- End-of-travel buffer for the two large swinging joints of a robot arm.
- Seat: a flat pad, 46 x 38 mm on the arm, with one M6 thread in its middle.
- The opposing stop is a steel or iron face, flat or nearly so. At first contact it lies parallel to the seat, 16 mm away.
- Duty: soften an overtravel at slow jogging speed. Brakes handle fast stops.
- Worst push: the shoulder drive's peak of 2,800 N m at a lever of 228 mm, or 12.3 kN.
- Oil, dust and wash water.
- Must be replaceable with one hex key.
- Four in each robot, 6,000 a year.

One screw has to hold a soft block without crushing it and without ever being struck. So the screw sits deep. The rubber floor under its head is 5 mm thick and holds a steel sleeve 4.5 mm long: the screw clamps the sleeve and nips the floor by 0.5 mm. The head ends 7.8 mm up, which leaves 8 mm of rubber to squash before metal meets metal.

The block is 42 x 34 mm, inside the pad's edge, and 16 high to meet the stop. Its flat face is about 950 mm² after the screw well, so 12.3 kN means 13 MPa. That is a hard squeeze and has to be tested.

Hardness decides whether the screw is spared. Squashed by 8 mm, to half its height, a block of common 70 Shore A rubber pushes back with about 8 MPa on its mean section of 1,200 mm², or 10 kN. That is less than 12.3 kN, so the stop would strike the screw. At 80 Shore A it is about 17 kN. So the block must be ordered at 85 Shore A, give or take 5, and the test must measure the squash at 12.3 kN.

NBR stands the oil. The block is pressed to shape with 3° of draft and a 1.5 mm radius round the struck face.

The model, in build123d:

```python
"""Damper."""

import math
from collections import namedtuple
from build123d import *

Bearing = namedtuple("Bearing", "bore d width")


def corners(u, v, centre=(0, 0)):
    return [(centre[0] + a * u, centre[1] + b * v) for a, b in ((1, 1), (-1, 1), (-1, -1), (1, -1))]


DRAFT = 2
DAMPER = (42, 34, 16)
DAMPER_FLOOR = 5
DAMPER_SLEEVE = Bearing(6.2, 8, 4.5)


def outline(points):
    """A face through (u, v) or (u, v, corner radius)."""
    spots, turns = [Vector(*p[:2]) for p in points], []
    for a, b, c, point in zip(spots[-1:] + spots, spots, spots[1:] + spots[:1], points):
        back, on = (a - b).normalized(), (c - b).normalized()
        half = math.radians(back.get_angle(on)) / 2
        radius = point[2] if len(point) > 2 else 0
        turns.append([b + back * radius / math.tan(half), b + (back + on).normalized() * radius * (1 / math.sin(half) - 1), b + on * radius / math.tan(half)] if radius else [b])
    edges = []
    for turn, following in zip(turns, turns[1:] + turns[:1]):
        edges += [Edge.make_three_point_arc(*turn)] if len(turn) > 1 else []
        edges.append(Edge.make_line(turn[-1], following[0]))
    face = Face(Wire(edges))
    return face if face.normal_at().Z > 0 else -face


def oblong(wide, high, radius, centre=(0, 0)):
    return outline([(*p, radius) for p in corners(wide / 2, high / 2, centre)])


def spun(profile, plane=Plane.XY, mode=Mode.ADD):
    """Revolves (radius, height[, corner radius]) about the plane's normal."""
    revolve(plane.location * (Plane.XZ * outline(profile)), Axis(plane.origin, plane.z_dir), mode=mode)


def pad(plane, wide, high, radius, height, mode=Mode.ADD, draft=DRAFT):
    """An oblong pad that rises from the plane, with draft."""
    less = abs(height) * math.tan(math.radians(draft))
    if draft:
        loft([plane * oblong(wide, high, radius), plane.offset(height) * oblong(wide - 2 * less, high - 2 * less, max(radius - less, 2))], ruled=True, mode=mode)
    else:
        extrude(plane * oblong(wide, high, radius), height, dir=plane.z_dir, mode=mode)


with BuildPart() as damper:
    pad(Plane.XY, *DAMPER[:2], 4, DAMPER[2], draft=3)
    fillet(damper.faces().sort_by(Axis.Z)[-1].edges(), 1.5)
    spun([(0, 0), (DAMPER_SLEEVE.d / 2 - 0.2, 0), (DAMPER_SLEEVE.d / 2 - 0.2, DAMPER_FLOOR), (6.5, DAMPER_FLOOR), (7, DAMPER[2]), (0, DAMPER[2])], mode=Mode.SUBTRACT)

result = damper.part
```
